The chair's seat needs its cushion, 120 a year. Patients weigh up to 200 kg and sit on it only for minutes, but their thighs hang over the front edge while the legs are lifted and swung. Keep it within 270 mm front to back and 360 mm across, so the hips stay free.

The datum is the underside of the seat on the column's axis, x forward. A 12 mm board lies inside with its underside at 31 mm. It runs from x = -84 to 114 in the middle, narrows to -70 and 108 at its ends, and is 306 mm wide. Four nut flanges, 19 mm across, stand 1.3 mm above it at x = -40 and 85, 103 mm to each side. A steel plate comes up under the board, so that space must stay open from below. A 0.9 mm cover is stretched over everything.

The top curves in both directions and the board sits in a pocket, so this is moulded foam; cutting it from sheet would need several glued layers.

It is 328 mm wide, 236 mm deep in the middle and 109 mm high. That leaves 66 mm of foam over the board at the crown and about 48 mm at the ends. Spread over the whole seat, 1,960 N is about 25 kPa.

The highest line lies toward the rear. Behind it the section is full and upright; ahead of it the surface falls away in a long curve. Level with the board, the foam still reaches about 20 mm past its front edge, so the thighs don't meet the wood.

Below, the pocket wraps round the board's edge and is open for the steel plate. Its walls taper 2° so that the core draws out downward. Four shallow cones, 5 mm high, clear the nuts. The rims at both ends are rounded by 11 mm, so that the cover stretches over them without a hard line.

The part in CadQuery (millimetres):

```python
"""Seat foam."""

import cadquery as cq
from math import copysign, cos, exp, pi, radians, sin, tan

PLATE_T = 6
BOARD_T, BOARD_INSET, PAD_VINYL, PAD_EDGE, PAD_DRAFT = 12, 12, 0.9, 12, 0.035
TUFT_REACH = 70
SEAT_ROWS = [(-165, -82, 136, 92, 0), (-85, -93, 140, 106, 0), (0, -96, 142, 110, 0), (85, -93, 140, 106, 0), (165, -82, 136, 92, 0)]
SEAT_FULLNESS = (6, 2.4)
SEAT_PEAK = 0.36
SEAT_SCREWS = [(x, y) for x in (-40, 85) for y in (-103, 103)]
SEAT_Z = 319
SEAT_PLATE_Z = 344


def pad_section(station, low, high, height, dip, fullness, peak, inset, lean):
    """A pad across y at station: flat underneath, a superellipse of its own fullness on each side of the peak, with draft."""
    low, high, height, top = low + inset, high - inset, height - inset, low + (high - low) * peak
    fine = []
    for k in range(401):
        c, s = cos(k * pi / 400), abs(sin(k * pi / 400)) * (0 < k < 400)
        power, reach = (2 / fullness[1], high - top) if c > 0 else (2 / fullness[0], low - top)
        z = height * s**power
        across = (reach - copysign(PAD_DRAFT * z, reach)) * abs(c) ** power
        fine.append(cq.Vector(top + across, station - lean * z, z * (1 - dip / height * exp(-((across / TUFT_REACH) ** 2)))))
    run = [0]
    for a, b in zip(fine, fine[1:]):
        run.append(run[-1] + (b - a).Length)
    points = [fine[0]]
    for k in range(1, 20):
        s = run[-1] * k / 20
        i = sum(r <= s for r in run) - 1
        points.append(fine[i] + (fine[i + 1] - fine[i]) * ((s - run[i]) / (run[i + 1] - run[i])))
    points.append(fine[-1])
    return cq.Wire.assembleEdges([
        cq.Edge.makeSpline(points, parameters=list(range(21))),
        cq.Edge.makeLine(fine[-1], fine[0]),
    ])


def pad_loft(rows, fullness, peak, inset):
    """A lofted pad along y, with a rounded edge at both ends."""
    last, sections = len(rows) - 1, []
    for k, (station, *sizes) in enumerate(rows):
        way = (k == last) - (k == 0)
        sections.append(pad_section(station - way * inset, *sizes, fullness, peak, inset, PAD_DRAFT * way))
    return (
        cq.Workplane(obj=cq.Solid.makeLoft(sections))
        .edges()
        .filter(lambda e: e.BoundingBox().zlen > 10)
        .fillet(PAD_EDGE - inset)
    )


def board_room(rows, screws, recess=0):
    """The foam lies over its board and round the board's edge, with room for the tee nuts."""
    nuts = (
        cq.Workplane("XY", origin=(0, 0, recess + BOARD_T))
        .pushPoints(screws)
        .eachpoint(cq.Solid.makeCone(11, 10, 5))
    )
    return (
        cq.Workplane("XY")
        .placeSketch(board_outline(rows, 0.5 + recess * tan(radians(2))))
        .extrude(recess + BOARD_T, taper=2)
        .union(nuts)
    )


def board_outline(rows, grow=0):
    inset, last = BOARD_INSET - grow, len(rows) - 1
    stations = [row[0] + inset * ((k == 0) - (k == last)) for k, row in enumerate(rows)]
    front = [(row[2] - inset, y) for row, y in zip(rows, stations)]
    rear = [(row[1] + inset, y) for row, y in zip(rows, stations)]
    return cq.Sketch().polygon([*front, *rear[::-1], front[0]]).vertices().fillet(12 + grow)


SEAT_RECESS = SEAT_PLATE_Z + PLATE_T - SEAT_Z
SEAT_BOARD_ROWS = [(y, rear, front - 16) for y, rear, front, *_ in SEAT_ROWS[::2]]
pad = pad_loft(SEAT_ROWS, SEAT_FULLNESS, SEAT_PEAK, PAD_VINYL)
room = board_room(SEAT_BOARD_ROWS, SEAT_SCREWS, SEAT_RECESS)

result = pad.cut(room)
```
